- Silver three-spoked ornament on the outside of a toy robot's wheel. It hides the wheel's centre screw.
- A repairer must be able to lift it with a small screwdriver and refit it; it shouldn't fall off in play.
- Axial positions are from the robot's middle plane, outward.
- Wheel face: flat at 41.5 mm to radius 9.1 mm, then falling evenly to 40.1 mm at radius 32.6 mm.
- Holes in the wheel: three of 2.35 mm on radius 15 mm at 0°, 120° and 240°. Two windows 3.6 mm wide, from 4.9 to 6.8 mm off the axis, at 90° and 270°; their walls end at 34.8 mm, and the room behind them is free to 31.2 mm.
- The screw head reaches 41 mm.
- Light knocks, indoor use.
- 200,000 a year.

The trim has to hold in play and still let go for a repair, so it snaps in. ABS bends enough for that, moulds well and takes silver paint.

A hollow hub with three lobes covers the screw. Three spokes, 6 mm wide, run out to 29 mm and follow the wheel's slope. A 2.2 mm peg under each spoke stops the trim turning.

Two legs go through the windows and catch 0.5 mm under their walls. Bending a leg 1.3 mm thick at its root by 0.5 mm over about 6.7 mm strains it 3 × 1.3 × 0.5 / (2 × 6.7²) = 2%, which ABS takes for the few times it is removed. The catches lean 45° off square. At 25° they would lock when prised: ABS on the wheel's ABS has a friction of about 0.5, an angle of 27°. At 45° a leg takes 2200 × 3 × 1.3³ × 0.5 / (4 × 6.7³) = 6 N to bend and 6 × (1 + 0.5) / (1 − 0.5) = 18 N to pull out. I estimate 36 N for the two, still to be tested.

A notch 3.2 mm wide and 0.7 mm high under one lobe admits the screwdriver.

The model, in CadQuery:

```python
"""Hub trim."""

import math
import cadquery as cq

THIN = 1.3  # walls of small and hidden mouldings
FAR = 60  # reach of a cut that runs right through
PEG_D = 2.2
TYRE_X = (31.7, 40.1)
DISC_R = 32.6
DISC_CROWN_X = 41.5
HUB_X = 45.7
SPOKE_R = 29
SPOKE_W = 6
HUB_LOBE_R = 8.6
TRIM_PEG_R = 15
TRIM_HOOK = (1.5, 5.6, 6.7, 0.5)  # half width, inner and outer face, the barb's overlap
TRIM_CATCH_X = 34.8
TRIM_CATCH_SLOPE = 45  # off square
PRY_NOTCH = (1.6, 0.7)  # half width and height, under one lobe of the hub
STUB = (6, 4.5, 30.2, 38)  # the axle's end inside the wheel: diameter, across its flats, from, to; the pegs reach in as far as its tip


def tan(degrees):
    return math.tan(math.radians(degrees))


def polar(r, degrees):
    return r * math.cos(math.radians(degrees)), r * math.sin(math.radians(degrees))


def rectangle(u0, u1, v0, v1, r=0):
    return [(u0, v0, r), (u1, v0, r), (u1, v1, r), (u0, v1, r)]


def inset(points, by):
    """A counterclockwise outline of (u, v, corner radius) moved inward."""
    flat = [cq.Vector(*p[:2]) for p in points]
    moved = []
    for k, p in enumerate(flat):
        a, b = (p - flat[k - 1]).normalized(), (flat[(k + 1) % len(flat)] - p).normalized()
        q = p + cq.Vector(0, 0, 1).cross(a + b) * (by / (1 + a.dot(b)))
        r = points[k][2]
        moved.append((q.x, q.y, r and max(r - math.copysign(1, a.cross(b).z) * by, 0.2)))
    return moved


def outline(points, z):
    """A closed wire through (u, v, corner radius) at that height."""
    flat = [cq.Vector(*p[:2]) for p in points]
    path = cq.Workplane("XY", origin=(0, 0, z))
    for k, p in enumerate(flat):
        a, b = (flat[k - 1] - p).normalized(), (flat[(k + 1) % len(flat)] - p).normalized()
        r, half = points[k][2], a.getAngle(b) / 2
        start = p + a * (r / math.tan(half))
        path = path.lineTo(start.x, start.y) if k else path.moveTo(start.x, start.y)
        if r:
            path = path.threePointArc(p + (a + b).normalized() * (r / math.sin(half) - r), p + b * (r / math.tan(half)))
    return path.close().val()


def taper(first, second, z0, z1):
    """A ruled solid from one outline at z0 to another at z1."""
    return cq.Workplane(obj=cq.Solid.makeLoft([outline(first, z0), outline(second, z1)], True))


def prism(points, z0, z1, draft):
    """An outline at z0, drawn up to z1 and narrowing by the draft on the way."""
    return taper(points, inset(points, (z1 - z0) * tan(draft)), z0, z1)


def dome_x(r):
    """The wheel disc's outer face at that radius."""
    return DISC_CROWN_X - (DISC_CROWN_X - TYRE_X[1]) * max(r - HUB_LOBE_R - 0.5, 0) / (DISC_R - HUB_LOBE_R - 0.5)


def dome(lift=0):
    """All under that face."""
    profile = [(0, 20), (FAR, 20), (FAR, dome_x(SPOKE_R + 1) + lift), *((r, dome_x(r) + lift) for r in (SPOKE_R + 1, HUB_LOBE_R + 0.5, 0))]
    return (
        cq.Workplane("XZ")
        .polyline(profile)
        .close()
        .revolve(360, (0, 0, 0), (0, 1, 0))
        .rotate((0, 0, 0), (0, 0, 1), 37)
    )


def hub_star():
    """Three lobes between the spokes."""
    return [(*polar(r, 120 * k + turn), corner) for k in range(3) for r, turn, corner in ((5.6, 0, 3.5), (HUB_LOBE_R + 0.4, 39, 1.6), (HUB_LOBE_R + 0.4, 81, 1.6))]


def hub_skin():
    return prism(hub_star(), DISC_CROWN_X - 0.5, HUB_X - 0.3, 8)


def hub_room():
    return prism(inset(hub_star(), THIN), DISC_CROWN_X - 0.5, HUB_X - 0.3 - THIN, 8)


def trim_hooks():
    """Two legs under the hub, each with a sloping catch. At 25° off square it would lock; at 45° the trim lets go when prised at its notch, and bares the wheel's screw."""
    half, inside, outside, overlap = TRIM_HOOK
    z, crest = TRIM_CATCH_X, outside + 0.1 + overlap
    leg = taper(rectangle(-half, half, inside, outside), rectangle(-half - 0.1, half + 0.1, inside - 0.25, outside), z, HUB_X - 1)
    barb = (
        cq.Workplane("YZ", origin=(-half, 0, 0))
        .polyline([(inside, z), (outside, z), (crest, z - (crest - outside) * tan(TRIM_CATCH_SLOPE)), (crest, z - 0.7), (outside - 0.2, z - 2), (inside + 0.05, z - 2)])
        .close()
        .extrude(2 * half)
    )
    hook = leg.union(barb)
    return hook.union(hook.mirror("XZ")).intersect(hub_skin().union(dome(0.1)))


def pry_notch():
    half, high = PRY_NOTCH
    return cq.Workplane("XY", origin=(-HUB_LOBE_R - 1, 0, DISC_CROWN_X - 1)).box(HUB_LOBE_R - 4, 2 * half, high + 1, centered=(False, True, False))


bar = rectangle(4.2, SPOKE_R, -SPOKE_W / 2, SPOKE_W / 2)
bar[1:3] = [(*p[:2], SPOKE_W / 2 - 0.15) for p in bar[1:3]]
spoke = prism(bar, TYRE_X[1], HUB_X - 1, 7).intersect(
    cq.Workplane("XZ", origin=(0, 5, 0)).polyline([(0, 39), (30, 39), (30, 41.3), (0, 43.9)]).close().extrude(10)
)
pegs = (
    cq.Workplane("XY", origin=(0, 0, STUB[3]))
    .polarArray(TRIM_PEG_R, 0, 360, 3)
    .circle(PEG_D / 2)
    .extrude(dome_x(TRIM_PEG_R) + 0.5 - STUB[3])
)

trim = hub_skin().union(cq.Workplane(obj=cq.Solid.makeCone(4.3, 4.3 - 0.5 * tan(40), 0.5, cq.Vector(0, 0, HUB_X - 0.5))))
for k in range(3):
    trim = trim.union(spoke.rotate((0, 0, 0), (0, 0, 1), 120 * k))
trim = trim.cut(hub_room()).cut(dome()).cut(pry_notch())
trim = trim.union(pegs).union(trim_hooks())

result = trim
```
